Three of these set the tilt of a plate under a wafer chuck. Heights are from the steel face that they press on.
- The plate's underside is at 0.8. Its M6×0.5 thread runs from there up to 10.3, below a 9 mm counterbore that ends at 16.3.
- The chuck beside it rises to 24.8. The wafer may overhang, so nothing may stand higher.
- The adjuster must be turned from above by a hex key with the chuck in place.
- A brass-tipped M3 screw locks it from the side, at height 3.8.
- Each carries about 45 N, plus the pull of two sprung screws beside it.
- Its end must not dig into the face or spread its thread.
- 600 a year.

It is a headless screw, turned from 303 stainless bar with its M6×0.5 thread over the whole length, so the plate can be set anywhere along it.

At 21.5 long it stands 5.2 above the plate, where a key finds it easily, and stays 3.3 below the wafer face. The foot is a flat, 4.5 across, with a 45° edge. With the plate level, the flat spreads the load: 45 N over 16 mm² is 3 MPa, before the sprung screws' pull. On a tilted plate the foot bears on one side of the flat's rim. Even soft steel gives way there only at about 700 MPa, so 45 N needs 0.06 mm²: at half a degree that is a sliver 0.08 wide, pressed in by under 0.001. Ten times the load would press it in by 0.003, which marks the face but doesn't dig in. The edge keeps any burr at the foot clear of the thread.

A 3 mm hexagon socket is broached 3 deep into the top. Below it the drilled hole goes 1.5 deeper, to take the broach's chips. The thread has no flat where the brass tip presses, so the lock works at any angle.

The model, in CadQuery:

```python
"""Adjuster."""

import math
import cadquery as cq

ADJUSTER_D = 6
ADJUSTER_L = 21.5
ADJUSTER_TIP = 4.5
ADJUSTER_KEY = 3
CHIP_ROOM = 1.5


def adjuster_profile():
    r = ADJUSTER_D / 2
    return [(ADJUSTER_TIP / 2, 0), (r, r - ADJUSTER_TIP / 2), (r, ADJUSTER_L - 0.5), (r - 0.5, ADJUSTER_L)]


adjuster = (
    cq.Workplane("XZ")
    .polyline([(0, 0), *adjuster_profile(), (0, ADJUSTER_L)])
    .close()
    .revolve(360, (0, 0), (0, 1))
    .faces(">Z")
    .workplane()
    .polygon(6, 2 * ADJUSTER_KEY / math.sqrt(3))
    .cutBlind(-ADJUSTER_KEY)
    .faces(">Z")
    .workplane()
    .hole(ADJUSTER_KEY, ADJUSTER_KEY + CHIP_ROOM)  # chip room under the socket
)

result = adjuster
```
